A drone's video antenna screws on to an SMA bulkhead socket. We need the bracket that carries this socket just behind the tail edge of the upper deck, 600 a year.

Coordinates are from the aircraft's axis, with Y toward the tail and zero height at the deck's underside. The deck is 2 mm thick and ends in a straight edge at y = 153.5. Two M2.5 x 6 screws come down through it at (-24, 147) and (-17, 147).

The socket's axis is upright at (-16, 159.5). It has a 6.35 mm thread, an 8 mm hexagon below the panel and a nut above; it suits a panel of about 2.5 mm. The coaxial lead leaves downward. The nut is tightened from above, with no room for a second spanner.

The antenna is 168 mm long and weighs 11 g. People will knock it.

With no second spanner, the bracket itself has to stop the socket from turning. A hexagonal pocket, 8.6 mm across flats and open below, takes the socket's 8 mm hexagon and lets the lead out. Above it, 2.5 mm of material with a 6.5 mm hole forms the panel.

The body is a block 24 mm wide and 23.5 mm long. It reaches 7 mm below the deck, and behind the tail edge it rises 2.5 mm, just past the deck's top face. The step between the two stands 0.3 mm from the edge. If the block starts to turn about its screws, the step meets the deck's edge, so the two closely spaced screws don't resist that twist alone.

The screws hold in brass inserts, set in 5.5 mm deep holes. A small 2.5 mm cross hole opens on one side.

Pocket, step and upright holes all open straight up or down, so a mould would need a slide only for the cross hole. But at 600 a year even that mould would be slow to pay for itself, so the bracket is printed in PA12 powder, without supports.

CAD program (OpenSCAD, mm):

```openscad
// Antenna holder. Hooks round the tail edge of the top plate. Origin: the aircraft's axis at the plate's underside.

$fn = 96;

AXIS_Z = 24;  // height of the arms' axis above the ground; ROOF_Z and MAST_TOP_Z are also measured from the ground
BODY_GAP = 38;
ROOF_Z = AXIS_Z + BODY_GAP / 2;
INSERT_D = 3.5;
INSERT_HOLE = 5.5;
SIDE_R = 153.5;
TIE_D = 2.5;
HOLDER_PLAY = 0.3;
SMA_AT = [-16, 159.5];
SMA_HOLE = 6.5;
SMA_AF = 8;
SMA_PANEL = 2.5;
MAST_X = -18;
MAST_W = 24;
MAST_FROM = 142;
MAST_TO = 165.5;
MAST_UNDER = 7;
MAST_TOP_Z = 45.5;
MAST_SCREWS = [[-24, 147], [-17, 147]];
MAST_EYE_DROP = 4.5;

top = MAST_TOP_Z - ROOF_Z;
eps = 0.01;

module body() {
    translate([MAST_X, (MAST_FROM + MAST_TO) / 2, -MAST_UNDER])
        linear_extrude(MAST_UNDER + top)
            offset(r = 3) offset(delta = -3)
                square([MAST_W, MAST_TO - MAST_FROM], center = true);
}

module plate_recess() {
    length = MAST_TO - MAST_FROM;
    translate([MAST_X - MAST_W / 2 - eps, SIDE_R + HOLDER_PLAY - length, 0])
        cube([MAST_W + 2 * eps, length, top + eps]);
}

module screw_holes() {
    for (p = MAST_SCREWS)
        translate([p.x, p.y, -INSERT_HOLE])
            cylinder(d = INSERT_D, h = INSERT_HOLE + eps);
}

module sma_socket() {
    translate([SMA_AT.x, SMA_AT.y, -MAST_UNDER - eps]) {
        cylinder(r = (SMA_AF / 2 + HOLDER_PLAY) / cos(30),
                 h = MAST_UNDER + top - SMA_PANEL + eps, $fn = 6);
        cylinder(d = SMA_HOLE, h = MAST_UNDER + top + 2 * eps);
    }
}

module tie_eye() {
    translate([SMA_AT.x, SMA_AT.y, top - MAST_EYE_DROP])
        rotate([0, 90, 0])
            cylinder(d = TIE_D, h = MAST_W);
}

difference() {
    body();
    plate_recess();
    screw_holes();
    sma_socket();
    tie_eye();
}
```
